Each end of a welded gantry truck needs closing between its two side plates, which stand 210 mm apart and must stay square to each other. Heights count from the top of the cross bar below; the sloping top plate begins at 232 mm. Behind the end runs a 200 mm wheel, centred at 37 mm height, its tread 52 mm behind the outer face. On one of a machine's two trucks, two roller nuts sit 30 mm behind that face, 55.5 mm either side of the middle and 40 mm down in notches of the bar. Fitters must see the wheel and get at the nuts. A removable 3 mm cover, 230 mm wide, closes the end from 34 to 240 mm. Below it the 5 mm frame of the rail's bellows lies on the same face, from 2 to 33 mm, and stays on when the cover comes off. Build rate is 48 a year.

A flat 8 mm S235 plate, 210 x 232 mm, fills the gap and is welded to both side plates. It is laser-cut, so the openings need no further work.

There are two windows, each 160 mm wide with 15 mm corners. The lower, from 15 to 90 mm, looks onto the tread and down to the roller nuts. The bellows frame hides its lowest 18 mm, which leaves 57 mm open with the cover off. The upper runs from 125 to 195 mm. Each side keeps a 25 mm strip along its weld, and a 35 mm bar stays between the windows, so the plate still braces the side plates against racking.

The cover is held by four M6 screws in threads cut straight into the 8 mm plate: two near the top corners and two in the middle bar. No nuts are needed behind it.

The part in OpenSCAD (millimetres):

```openscad
// Truck end plate. Z counts from the floor, with the cross bar's top at 225; the outer face is on y = 0.

$fn = 96;

TRUCK_IN = 105;
TRUCK_NOSE = 465;
SILL_Z = [165, 225];
END_SCREWS = [[-95, 438], [95, 438], [-60, 332], [-16, 332]];

t = 8;

// A window of the given width over a span of heights, with rounded corners.
module window(width, span, radius) {
    translate([-width / 2 + radius, span[0] + radius])
        offset(r = radius)
            square([width - 2 * radius, span[1] - span[0] - 2 * radius]);
}

// with windows to the wheel and to the side rollers' nuts
rotate([90, 0, 0])
    linear_extrude(height = t)
        difference() {
            translate([-TRUCK_IN, SILL_Z[1]])
                square([2 * TRUCK_IN, TRUCK_NOSE - 8 - SILL_Z[1]]);
            for (span = [[240, 315], [350, 420]])
                window(160, span, 15);
            for (at = END_SCREWS)
                translate(at)
                    circle(d = 6);
        }
```
